We need the sliding latch, with its push button, for a gripper's tool half. Datum: coupling face z = 0, z toward the arm, mm.

It runs along y in a way 14.2 wide, floor z 0, closed at y 17. A plate covers it at z 5, y −18.7 to −3.7, with a slot open toward −y, 8.6 wide as far as y −14.4 and 5.8 wide from there to y −7.6. Above are 8.6 of headroom, and 12 in a channel 9 wide behind y −18.7. The rim is at radius 35.5, its opening 14.6 x 7.5.

The arm's catch comes down as a post 8 wide, y −25.5 to −21.7, with a tongue to y −15 whose top is at z 2.1 there and rises 6° toward −y. The catch's foot, 25 wide, lies over y −27 to −19 and reaches down to z 5.3. Closing must push the latch back; two springs, 5.2 across and 19 long as fitted, return it. It must hold 560 N, not creep open, and release only when pushed below the rim. Travel 5 mm, greased, 1,200 a year.

The latch slides under load against a hard catch, so it is 420, milled and then hardened.

A window 8.6 mm wide lets the post through and leaves 2.7 mm of wall each side. The nose at its end has a 6° underside that climbs the tongue and draws the halves together. The load tries to push it out with 560 × tan 6° = 59 N; friction on tongue and plate resists that from a coefficient of about 0.05. Bearing pressure is 560 / (8 × 4.6) = 15 MPa.

The nose overlaps the tongue by 4.6 mm. The button ends at y −39.5, so its middle stands 4 mm out of the rim, and a square push has to sink it below before the latch lets go. A flat face about 8° off square presses a corner in further, but 4.4 mm at most, 0.2 mm short of release. With a button 0.5 mm longer, such a face could press the corner 4.9 mm in and release the latch.

A 5 mm wide ramp rises to z 10, its face 34° from the closing direction, for the catch to push on. Button and tail are 7.1 mm high, the middle only 4.9, to pass under the plate; the tail's step meets the plate's rear edge when the tool is off. Two blind holes, 14 mm deep, hold the springs.

The part in build123d (millimetres):

```python
"""Latch. The release button. The catch pushes it in by its ramp; then its nose slides up the catch's wedge and draws the halves together."""

from math import cos, radians, sin, tan
from typing import NamedTuple
from build123d import *

PITCH = {2: 0.4, 2.5: 0.45, 3: 0.5, 4: 0.7}
LEAD_IN = 0.3
DRILL_POINT = 140
RIGHT = (1, 0, 0)
BACK = (0, 1, 0)
HANGING = (Align.CENTER, Align.CENTER, Align.MAX)
SIDES = (1, -1)


class Holes(NamedTuple):
    """Like holes in one face. kind: drill, flat (flat-bottomed), ream or tap; out points out of the face."""
    kind: str
    d: float
    depth: float
    out: tuple
    at: list
    through: bool = False
    sink: float = 0
    pitch: float = 0

    @property
    def lead(self):
        return self.pitch or PITCH[self.d]

    @property
    def core_depth(self):
        return self.depth + 2 * self.lead


def polar(radius, angle):
    return radius * cos(radians(angle)), radius * sin(radians(angle))


BOSS_H = 5
HOOK_ROOT = 17
BUTTON_W, BUTTON_H, BUTTON_END, BUTTON_ROOT, BUTTON_EDGE, BUTTON_TRAVEL = 14, 7.2, -39.5, -32.3, 0.8, 5
CATCH_W = 8
CATCH_POST = -25.5
CATCH_END = -15
WEDGE, WEDGE_Z, TAKE_UP = 6, 2.1, 0.7  # the wedge locks itself, and the latch can slide on to take up wear
LATCH_CATCH = 4.6  # overlap with the catch's tongue; the rim stops even a slanting flat face before the latch lets go
LATCH_PLAY, LATCH_TAIL, LATCH_END, LATCH_WINDOW = 0.1, -3, HOOK_ROOT - BUTTON_TRAVEL, CATCH_W + 0.6
RAMP, RAMP_W, RAMP_TOP, RAMP_BACK, RAMP_ROOM = 34, 5, 10, -13, 4
SPRING_D = 5.2
SPRING_FITTED = 19
LATCH_SPRINGS = Holes("flat", SPRING_D + 0.2, SPRING_FITTED - BUTTON_TRAVEL, BACK, [(s * 3.1, LATCH_END, (BUTTON_H + LATCH_PLAY) / 2) for s in SIDES])


def seat(point, out):
    return Plane(point, z_dir=out).location


def seats(holes, lift=0):
    """The places of screws or pins in these holes, lifted along the axis."""
    return [seat(p, holes.out) * Pos(0, 0, lift) for p in holes.at]


def drill(*groups):
    """Cuts the holes into the part that is being built."""
    for holes in groups:
        r, mouth = holes.d / 2, holes.sink / 2 or (holes.d / 2 + LEAD_IN) * (holes.kind == "ream")
        with Locations(*seats(holes)):
            Cylinder(r, holes.depth, align=HANGING, mode=Mode.SUBTRACT)
            if mouth:
                Cone(r / 2, mouth, mouth - r / 2, align=HANGING, mode=Mode.SUBTRACT)
            if holes.kind == "tap" and not holes.through:
                core = r - holes.lead / 2
                Cylinder(core, holes.core_depth, align=HANGING, mode=Mode.SUBTRACT)
                with Locations((0, 0, -holes.core_depth)):
                    Cone(0, core, core / tan(radians(DRILL_POINT / 2)), align=HANGING, mode=Mode.SUBTRACT)


def span(x0, x1, y0, y1, radius=0, mode=Mode.ADD):
    """A rectangle between two x and two y, in the sketch that is being built."""
    with Locations(((x0 + x1) / 2, (y0 + y1) / 2)):
        if radius:
            RectangleRounded(abs(x1 - x0), abs(y1 - y0), radius, mode=mode)
        else:
            Rectangle(abs(x1 - x0), abs(y1 - y0), mode=mode)


def band(width, y0, y1, radius=0, mode=Mode.ADD):
    span(-width / 2, width / 2, y0, y1, radius, mode)


def wedge_point(y):
    """(y, z) on the face where latch and catch bear on each other."""
    return y, WEDGE_Z + (CATCH_END - y) * tan(radians(WEDGE))


LATCH_NOSE = wedge_point(CATCH_END - LATCH_CATCH)
WEDGE_PLANE = Plane((0, *LATCH_NOSE), RIGHT, (0, *polar(1, 90 - WEDGE)))
RAMP_PLANE = Plane((0, LATCH_NOSE[0], LATCH_NOSE[1] + LEAD_IN), RIGHT, (0, *polar(1, 90 - RAMP)))
WEDGE_L = LATCH_CATCH + TAKE_UP + 0.3

with BuildPart() as latch:
    with BuildSketch(Plane.XY.offset(LATCH_PLAY)):
        band(BUTTON_W, BUTTON_END, LATCH_END, 2)
    extrude(amount=BUTTON_H - LATCH_PLAY)
    with BuildSketch(Plane.XY.offset(BOSS_H)):
        band(2 * BUTTON_W, BUTTON_ROOT, LATCH_TAIL)
    extrude(amount=BUTTON_H, mode=Mode.SUBTRACT)
    chamfer([e for e in latch.edges().group_by(Axis.Z)[-1] if e.center().Y < CATCH_POST], BUTTON_EDGE)
    with BuildSketch(Plane.XY.offset(BOSS_H)):
        band(RAMP_W, LATCH_NOSE[0], RAMP_BACK)
    extrude(amount=RAMP_TOP - BOSS_H)
    with BuildSketch():
        band(LATCH_WINDOW, CATCH_POST - BUTTON_TRAVEL - 0.5, LATCH_NOSE[0], 1.6)
    extrude(amount=BOSS_H, mode=Mode.SUBTRACT)
    with BuildSketch(RAMP_PLANE):
        band(LATCH_WINDOW, -RAMP_ROOM, 0, 1.6)
    extrude(amount=RAMP_TOP, both=True, mode=Mode.SUBTRACT)
    with BuildSketch(WEDGE_PLANE):
        band(LATCH_WINDOW, -RAMP_ROOM, WEDGE_L, 1.6)
    extrude(amount=-BOSS_H, mode=Mode.SUBTRACT)
    drill(LATCH_SPRINGS)

result = latch.part
```
